Valve electronics on an underwater vehicle need a dry housing at 610 m, where the sea presses with 6.1 MPa. Two housings a year.

Take the mounting face as zero.
- A round board, 140 diameter, hangs from the lid. Lid spigot, standoffs and board together reach 52 into the housing, and the components need 40 more.
- The lid is 200 across. Its spigot is 159.9 diameter and 20 long, with a 5 mm O-ring. It has six 9 mm holes on a 180 circle.
- The housing stands on a 10 mm steel panel with two 13.5 holes, 50 either side of centre.
- Neighbouring housings stand 400 apart.
- Sea water, with a zinc anode on the panel.

Each joint is a possible leak, so the can is turned from solid bar with a closed floor and just one opening. Aluminium 6061-T6 is light and turns well; hard anodising guards it in sea water.

The 160 bore takes the lid's spigot, and its mouth is tapered by 1.5 over 4 mm so that the O-ring isn't cut. The outside is 200. The 20 mm wall leaves 6 mm on each side of an M8 thread, and the sea stresses it with only 34 MPa.

The can is 140 high with 100 inside. Its floor is 40 thick because two M12 holes enter from below: with their drill points they go 30 deep, and 10 mm stay closed above them.

The model, in build123d:

```python
"""Electronics can."""

from functools import cache
from math import cos, radians, sin, tan
from build123d import *

PORT, STARBOARD = SIDES = BOTH = (-1, 1)
DOWN = (0, 0, -1)
PITCH = {3: 0.5, 4: 0.7, 6: 1, 8: 1.25, 12: 1.75, 16: 2, 20: 2.5, 24: 3}
CAN_D = 200
CAN_BORE = 160
CAN_H = 140
CAN_FLOOR = 40
LID_SCREW_R = 90
CAN_BOLT = 50


def toward(at, way, across=None):
    """The piece's z along way, its x along across."""
    return Location(Plane(origin=at, x_dir=across, z_dir=way))


def polar(r, angle):
    return r * cos(radians(angle)), r * sin(radians(angle))


def circle_of(r, count, first=0):
    return [polar(r, first + 360 * k / count) for k in range(count)]


def turned(*corners):
    """A body of revolution about z through (radius, z) corners."""
    with BuildPart() as part:
        with BuildSketch(Plane.XZ):
            Polygon(*corners, align=None)
        revolve(axis=Axis.Z)
    return part.part


def tapped(size, depth):
    """What a tap and its drill take out, from z = 0 down."""
    core, bottom = (size - PITCH[size]) / 2, depth + 3 * PITCH[size]
    return turned((0, 0), (0, -bottom - core * tan(radians(20))), (core, -bottom), (core, -depth), (size / 2, -depth), (size / 2, 0))


LID_SCREWS = circle_of(LID_SCREW_R, 6)


@cache
def make_electronics_can():
    r, bore = CAN_D / 2, CAN_BORE / 2
    with BuildPart() as part:
        add(turned((0, 0), (r - 1, 0), (r, 1), (r, CAN_H - 1), (r - 1, CAN_H), (bore + 1.5, CAN_H), (bore, CAN_H - 4), (bore, CAN_FLOOR), (0, CAN_FLOOR)))
        with Locations(*[(u, v, CAN_H) for u, v in LID_SCREWS]):
            add(tapped(8, 18), mode=Mode.SUBTRACT)
        with Locations(*[toward((way * CAN_BOLT, 0, 0), DOWN) for way in BOTH]):
            add(tapped(12, 23), mode=Mode.SUBTRACT)
    return part.part


result = make_electronics_can()
```
